A clamp arm has two legs, and each sits on a square shaft end. This piece holds one leg on its square, so that the arm can be changed at the jig.
- Datum: shaft axis. Square: 9 h9, corners rounded to 1.5 mm.
- Leg: 8.5 mm thick, from 14 mm behind the axis forwards, with its face level with the axis. It has its own notch for half of the square.
- Two M4 × 25 screws come through the leg, 9 mm either side of the axis, and end 7.5 mm past its face.
- Torque: up to 37.5 N·m per leg, without play.
- A lever hub turns nearby; stay within 16 mm of the axis, and no thicker than the leg.
- Weld spatter. 1,200 a year.

Play between arm and square would soon hammer both, so the screws must squeeze the square itself. The floor of the cap's notch lies 4.5 mm from the axis, on the square's flat. Its faces start 0.3 mm away from the leg, so cap and leg never meet and the whole clamping force goes through the square. Across, the notch is 9.04 mm, which lets any h9 square in.

The screws' threads are in the cap, M4 right through, with 7.2 mm engaged. That saves nuts beside the moving arm.

Hardened 42CrMo4 keeps the threads and notch edges sound under 37.5 N·m; above the square there are 6 mm of it. I mill the cap from flat bar, 28 mm long, 8.5 mm thick like the leg and 10.2 mm high, and blacken it. Its outer corners are cut off by 3.5 × 6 mm. With them it would reach 17.5 mm from the axis and foul the hub's space; now it reaches 14.8 mm.

The part in build123d (millimetres):

```python
"""Arm cap."""

from build123d import *

SQUARE = 9
ARM_NOTCH = SQUARE + 0.04  # in fork and caps; the screws clamp the square between the notches' floors
LEG_T = 8.5
LEG_END = -14
ARM_SCREW_X = 9
CAP_H, CAP_GAP, CAP_CORNER = 10.5, 0.3, (3.5, 6)


def rounded(*corners):
    """A polygon through (x, y) or (x, y, radius)."""
    with BuildSketch(mode=Mode.PRIVATE) as shape:
        with BuildLine():
            Polyline([c[:2] for c in corners], close=True)
        make_face()
        for x, y, *radius in corners:
            if radius:
                fillet(shape.vertices().sort_by_distance((x, y, 0))[0], radius[0])
    return shape.sketch


def cap_outline():
    end, (along, across) = -LEG_END, CAP_CORNER
    return rounded((-end, CAP_GAP), (end, CAP_GAP), (end, CAP_H - across), (end - along, CAP_H), (along - end, CAP_H), (-end, CAP_H - across))


with BuildPart() as cap:
    extrude(cap_outline(), LEG_T / 2, both=True)
    Box(ARM_NOTCH, SQUARE, LEG_T, mode=Mode.SUBTRACT)
    with Locations(Plane.XZ):
        with GridLocations(2 * ARM_SCREW_X, 0, 2, 1):
            Hole(4 / 2)

result = cap.part
```
